This piece closes the top and back of a tray magazine's rear compartment and carries the operator's controls. It fits between two walls 200 mm apart and 315 mm high, whose top rear corners are rounded to 10 mm. M4 screws come through each wall 52 and 27 mm ahead of its rear end at 305 mm above the table, and 10 mm ahead at 289 and 134 mm. Three 22 mm push buttons, the middle one an emergency stop, sit at 283.5 mm, spaced 57 mm. A counter with a face 78 mm wide and 56 mm high is centred near 230 mm, 7 mm inside the wall ends, and must be readable. The counter's plate spans the walls from 196 to 265 mm above the table, with its rear face 18 mm inside the wall ends. A bay plate stands 61.5 mm ahead of the wall ends. Expect 100 N on the stop button; 120 are made yearly.

One sheet can form both top and back, so I bend 2 mm DC01 steel over an 8 mm outer radius and paint it. It is 199.5 mm wide, which leaves 0.25 mm at each wall. The back lies 2 mm inside the wall ends and stops 3 mm above the table.

Flanges 15 mm deep run down both sides of the top and the back. They stiffen the panel against a hard push and carry eight M4 clinch nuts, so the screws go in from outside the walls. The nut holes begin only 1.3 mm from the bends and would be pulled oval, so they are drilled after bending. The flanges stop short of the large bend, which leaves it free to form. Those of the back clear the counter's plate by 1 mm.

The buttons get 22.3 mm holes. Grey paint alone would leave the emergency stop without the yellow background that it should have (ISO 13850). So I stick a yellow self-adhesive disc, 40 mm across with a 22.3 mm hole, on the paint before that button goes in. It ends 1.5 mm below the large bend, and shows as a ring 3.5 mm wide round the button, which is 33 mm across. A window of 75 x 51 mm shows the counter and hides the edges of its case.

The model, in build123d:

```python
"""Rear cover. z is up from the table, the walls' rear ends lie at x = 450, and y = 0 is midway between the walls."""

from build123d import *

SIDES = (-1, 1)
EAST = (1, 0, 0)
NORTH = (0, 1, 0)
UP = (0, 0, 1)
CLINCH = {3: (4.2, 6.3, 1.5), 4: (5.4, 7.9, 2)}  # self-clinching nuts: hole, across, high
INSIDE = 200
WALL_T = 10
WALL_Y = INSIDE / 2 + WALL_T
REAR_T, REAR_X, REAR_TOP, REAR_FRONT, REAR_R, REAR_FLANGE, REAR_W = 2, 448, 313, 390, 8, 15, INSIDE - 0.5
REAR_SCREWS = [(398, 305), (423, 305), (440, 289), (440, 134)]
STOP_Z, REAR_BUTTON_Y, BIG_BUTTON, REAR_WINDOW = 283.5, 57, 22, (230.5, 75, 51)


def spots(points, way):
    """Places on a face, each with its z pointing out of the face."""
    return [Location(Plane(point, z_dir=way)) for point in points]


def deeper(places, depth):
    return [place * Pos(0, 0, -depth) for place in places]


def wall_spots(points, side):
    return spots([(x, side * WALL_Y, z) for x, z in points], (0, side, 0))


def edge_spots(points):
    """Places on both edges of a piece that stands between the walls."""
    return [place for side in SIDES for place in deeper(wall_spots(points, side), WALL_T)]


REAR_BUTTONS = spots([(REAR_X, y, STOP_Z) for y in (-REAR_BUTTON_Y, 0, REAR_BUTTON_Y)], EAST)
REAR_SPOTS = deeper(edge_spots(REAR_SCREWS), (INSIDE - REAR_W) / 2)
HANGING = (Align.CENTER, Align.CENTER, Align.MAX)


def outline(corners, plane=Plane.XY):
    """A sketch through corners (u, v) or (u, v, radius)."""
    with BuildSketch(plane) as sketch:
        Polygon(*[corner[:2] for corner in corners], align=None)
        for u, v, radius in (corner for corner in corners if len(corner) == 3):
            fillet(sketch.vertices().sort_by_distance((u, v, 0))[0], radius)
    return sketch.sketch


def rounded(u0, u1, v0, v1, radius):
    return [(u0, v0, radius), (u1, v0, radius), (u1, v1, radius), (u0, v1, radius)]


def prism_z(corners, z0, z1, mode=Mode.ADD):
    extrude(outline(corners, Plane.XY.offset(z0)), amount=z1 - z0, dir=UP, mode=mode)


def prism_y(corners, y0, y1, mode=Mode.ADD):
    extrude(outline(corners, Plane.XZ.offset(-y0)), amount=y1 - y0, dir=NORTH, mode=mode)


def prism_x(corners, x0, x1, mode=Mode.ADD):
    extrude(outline(corners, Plane.YZ.offset(x0)), amount=x1 - x0, dir=EAST, mode=mode)


def bore(places, d, depth):
    with Locations(*places):
        Cylinder(d / 2, depth, align=HANGING, mode=Mode.SUBTRACT)


with BuildPart() as cover:
    t, web, half = REAR_T, REAR_W / 2 - 2 * REAR_T, REAR_W / 2
    prism_y([(REAR_FRONT, REAR_TOP), (REAR_X, REAR_TOP, REAR_R), (REAR_X, 3), (REAR_X - t, 3), (REAR_X - t, REAR_TOP - t, REAR_R - t), (REAR_FRONT, REAR_TOP - t)], -web, web)
    for side in SIDES:
        flange = [(web - 1, 0), (half, 0, 2 * t), (half, -REAR_FLANGE), (half - t, -REAR_FLANGE), (half - t, -t, t), (web - 1, -t)]
        prism_x([(side * y, REAR_TOP + down, *r) for y, down, *r in flange], REAR_FRONT, REAR_X - REAR_R - 2)
        prism_z([(REAR_X + down, side * y, *r) for y, down, *r in flange], 3, REAR_TOP - REAR_FLANGE - 2)
    z, width, height = REAR_WINDOW
    prism_x(rounded(-width / 2, width / 2, z - height / 2, z + height / 2, 1), REAR_X - t, REAR_X, Mode.SUBTRACT)
    bore(REAR_BUTTONS, BIG_BUTTON + 0.3, t)  # a yellow self-adhesive disc, 40 across, goes under the middle button
    bore(REAR_SPOTS, CLINCH[4][0], t)

result = cover.part
```
